Datum: centre line x = 0, x to port, y aft from the front edge of the vehicle's side panels, in mm.
- Floor plate of a small underwater vehicle. It ties two cross bars together and carries a thruster.
- Bars: 20 square, centred at y = 132 and 353.7, with slots for M5 nuts on top.
- Upright plates pass it: 116 wide at y = 116 to 122 and 337.7 to 343.7; 84 wide at y = 363.7 to 371.7.
- Thruster below: four M3 screws, 9.5 from (-5, 200) along x and y. It pushes 50 N sideways, 49.5 under the plate. Its 6.3 cable comes up through the plate at (-50, 200).
- Two 20 wide straps round a tube above pass at x = ±56 to 57.5, y = 162 and 298.
- 6.3 cables need tying down at (56, 375), running along x, and at (-74, 284), running along y.
- A 0.5 kg payload straps on at (-16, 250).
- Under water; low weight matters. 400 a year.

Everything that meets this plate does so through a hole or slot, so it is one flat piece, water-jet cut from 6 mm ABS, 170 x 274 mm with 6 mm corners. A laser would melt the edges and drive hydrogen cyanide out of the ABS. ABS barely weighs anything in water.

The front and rear uprights enter notches open to the plate's ends, and the middle one a closed slot, each 0.5 mm wider than its plate. Four 5.5 mm holes at x = ±73 put the bar screws outside the 116 mm uprights.

The thruster's moment about the plate's middle is 50 × (49.5 + 3) = 2,625 N mm. The windows leave a strip 56 mm wide round its four screws. If that strip took all the twist one way, it would see 3 × 2,625/(56 × 6²) = 3.9 MPa in shear, little for ABS. Five windows with 8 mm corners take out weight elsewhere, and the payload's strap can pass through them. The thruster's cable comes up through the one centred at (-48, 230), so that one must stay open.

The tube's straps go through 6 x 24 mm slots. Each cable gets two 4.5 mm holes, 8.8 mm apart, for a tie across it.

The part in FreeCAD (millimetres):

```python
"""Deck."""

import math

import FreeCAD as App
import Part
from FreeCAD import Vector

TUBE_L = 298
WINDOW_Y, WINDOW_T = 27, 12.7
LIP_T = 8
CAP_T = 10
TUBE_Y = WINDOW_Y + WINDOW_T + LIP_T
CAP_Y = TUBE_Y + TUBE_L + LIP_T  # inner face of the cap on the tube's rear end
PLATE_T = 6  # this plate and the 116 wide uprights
TAB_PLAY = 0.5
M3_HOLE = 3.4
M5_HOLE = 5.5
BAR = 20
BAR_Y = (132, CAP_Y + CAP_T - BAR / 2)  # the rear bar ends flush with the tube's rear cap
DECK_W, DECK_FRONT, DECK_REAR, DECK_SCREW_X = 170, 112, 386, 73
DECK_WINDOWS = [(48, 230, 40, 92), (-48, 230, 40, 92), (0, 262, 28, 50), (0, 312, 86, 26), (0, 156, 86, 22)]  # x, y, width, length
CRADLE_TONGUE = 116
CRADLE_Y = [y - BAR / 2 for y in BAR_Y]  # rear faces of the 116 wide uprights
MOUNT_T = 8
MOUNT_W = 84
MOUNT_Y = BAR_Y[1] + BAR / 2 + MOUNT_T  # rear face of the 84 wide upright
STRAP_W = 20
STRAP_X = 56
STRAP_Y = (162, 298)
TIE_HOLE = 4.5
TIE_PITCH = 8.8
PAD_PCD = 19
CABLE_D = 6.3
SWAY_X, SWAY_Y = -5, 200  # the middle of the thruster's four screws
REAR_TIE, SWAY_TIE = (56, MOUNT_Y + CABLE_D / 2), (-74, 284)  # x, y on the deck
PAD_HOLES = [(PAD_PCD / 2 * a, PAD_PCD / 2 * b) for a, b in ((1, 0), (0, 1), (-1, 0), (0, -1))]
CUT_Z, CUT_H = -1, PLATE_T + 2  # cutters stand out 1 on both sides of the plate


def block(x, y, width, length, z=CUT_Z, height=CUT_H):
    """Box centred on x, y."""
    return Part.makeBox(width, length, height, Vector(x - width / 2, y - length / 2, z))


def rounded_block(x, y, width, length, radius, z=CUT_Z, height=CUT_H):
    """Box centred on x, y with rounded upright edges."""
    box = block(x, y, width, length, z, height)
    return box.makeFillet(radius, [e for e in box.Edges if e.BoundBox.ZLength > height / 2])


def hole(x, y, diameter):
    return Part.makeCylinder(diameter / 2, CUT_H, Vector(x, y, CUT_Z))


def pad_holes(x, y):
    return [hole(x + a, y + b, M3_HOLE) for a, b in PAD_HOLES]


def tie_holes(place, angle):
    dx = TIE_PITCH / 2 * math.cos(math.radians(angle))
    dy = TIE_PITCH / 2 * math.sin(math.radians(angle))
    return [hole(place[0] + s * dx, place[1] + s * dy, TIE_HOLE) for s in (1, -1)]


deck = rounded_block(0, (DECK_FRONT + DECK_REAR) / 2, DECK_W, DECK_REAR - DECK_FRONT, 6, 0, PLATE_T)

# notches for the front and rear uprights, a slot for the middle one
cutters = [
    block(0, CRADLE_Y[0] - 20 / 2, CRADLE_TONGUE + TAB_PLAY, 20),
    block(0, MOUNT_Y - MOUNT_T + 30 / 2, MOUNT_W + TAB_PLAY, 30),
    block(0, CRADLE_Y[1] - PLATE_T / 2, CRADLE_TONGUE + TAB_PLAY, PLATE_T + 2 * TAB_PLAY),
]
for x, y, width, length in DECK_WINDOWS:
    cutters.append(rounded_block(x, y, width, length, 8))
for s in (1, -1):
    for y in STRAP_Y:
        cutters.append(rounded_block(s * (STRAP_X + PLATE_T / 2), y, PLATE_T, STRAP_W + 4, 1.5))
for s in (1, -1):
    for y in BAR_Y:
        cutters.append(hole(s * DECK_SCREW_X, y, M5_HOLE))
cutters += pad_holes(SWAY_X, SWAY_Y)
cutters += tie_holes(REAR_TIE, 90)
cutters += tie_holes(SWAY_TIE, 0)

result = deck.cut(cutters)
Part.show(result)
```
